We need a support for the free end of a hydraulic pump stack in a mower's welded steel hull. Datum: hull centreline, y forward, z up.

- Hull sides: inner faces at x = ±224.
- A 100 mm square cross tube runs between them, y = 55 to 155, top at z = 232.
- Two rubber mounts, 50 mm across with M10 threads, stand at x = ±130, y = 12, with their feet at z = 240.
- Two small valves sit at the same level. Their 4 mm lugs take M6 × 12 screws at x = 0 and x = −190, each at y = −2 and 54.
- One 11 mm hose drops past on each side at x = ±86, y = 40.

Allow 1.2 kN down on the two mounts together, shock included. The place is oily and wet. 80 a year.

The mounts stand 43 mm behind the cross tube, so a flat plate welded on top of the tube and to both hull sides reaches them without a bracket. The levels leave 8 mm for it. I laser-cut it from S355, 448 × 119 mm.

It laps the tube by 50 mm, to the tube's centreline, and ends 1 mm behind the mounts. Each mount puts 600 N × 43 mm = 26 N m on the plate. A strip only 100 mm wide would see about 24 MPa.

The mounts get 11 mm holes, because their screws come from below. The four valve holes are tapped M6: at y = 54 the tube's edge lies right underneath and leaves no room for a nut. A 12 mm screw through a 4 mm lug ends flush with the underside. Two 36 mm holes at x = ±84, y = 34 let the hoses through with room to move.

The part in build123d (millimetres):

```python
"""Pump bearer. Lies on the cross tube, and carries the tail of the pumps, the brake valve and the flow divider.
x and y are the hull's; z = 0 is the plate's top, which lies at z = 240 in the hull."""

import math
from build123d import *

BEAM_YS = (-165, 105)
BEAM_Z = 182
GUIDE = 100
HULL_X = 224
BAR_T = 8
PUMP_MOUNT_X = 130
PUMP_MOUNT_Y = 12
PUMP_MOUNT_D = 50
SIDES = (1, -1)  # front and rear screw of a valve
CUT = Mode.SUBTRACT
CLEAR = {3: 3.4, 4: 4.5, 5: 5.5, 6: 6.6, 8: 9, 10: 11, 12: 13.5, 16: 17.5}  # ISO 273 medium


def grid(us, vs):
    return [(u, v) for u in us for v in vs]


def both(half):
    """A whole outline from its right half."""
    return [*half, *[(-p[0], *p[1:]) for p in reversed(half) if p[0]]]


def outline(points, r=0, mode=Mode.ADD):
    """A polygon in the open sketch. Corners take radius r, or the third number of their point."""
    corners = [Vector(*p[:2]) for p in points]
    radii = [p[2] if len(p) > 2 else r for p in points]
    if sum(a.cross(b).Z for a, b in zip(corners, corners[1:] + corners[:1])) < 0:
        corners, radii = corners[::-1], radii[::-1]
    runs, edges = [], []
    for k, (p, radius) in enumerate(zip(corners, radii)):
        back, on = (corners[k - 1] - p).normalized(), (corners[(k + 1) % len(corners)] - p).normalized()
        half = math.radians(back.get_angle(on)) / 2
        runs.append((p + back * (radius / math.tan(half)), p + (back + on).normalized() * (radius / math.sin(half) - radius), p + on * (radius / math.tan(half))))
    for run, following, radius in zip(runs, runs[1:] + runs[:1], radii):
        edges += [Edge.make_three_point_arc(*run)] if radius else []
        edges += [Edge.make_line(run[2], following[0])] if (run[2] - following[0]).length > 1e-6 else []
    add(Face(Wire(edges)), mode=mode)


def holes(d, points):
    with Locations(*points):
        Circle(d / 2, mode=CUT)


POST_FOOT = BEAM_Z + GUIDE / 2
PUMP_BEARER_Z, PUMP_MOUNTS = POST_FOOT + BAR_T, grid((PUMP_MOUNT_X, -PUMP_MOUNT_X), (PUMP_MOUNT_Y,))
DIVIDER_AT, BRAKE_VALVE_AT, VALVE_SPAN = Pos(0, 26, PUMP_BEARER_Z), Pos(-190, 26, PUMP_BEARER_Z), 56
HOSE_WINDOWS = grid((84, -84), (34,))


def lug_seats(places, span):
    return [at * Pos(0, s * span / 2, 4) for at in places for s in SIDES]


with BuildPart() as part:
    with BuildSketch():
        outline(both([(HULL_X, PUMP_MOUNT_Y - PUMP_MOUNT_D / 2 - 1), (HULL_X, BEAM_YS[1])]))
        holes(CLEAR[10], PUMP_MOUNTS)
        holes(36, HOSE_WINDOWS)
        holes(6, [(at.position.X, at.position.Y) for at in lug_seats([DIVIDER_AT, BRAKE_VALVE_AT], VALVE_SPAN)])
    extrude(amount=-BAR_T)

result = part.part
```
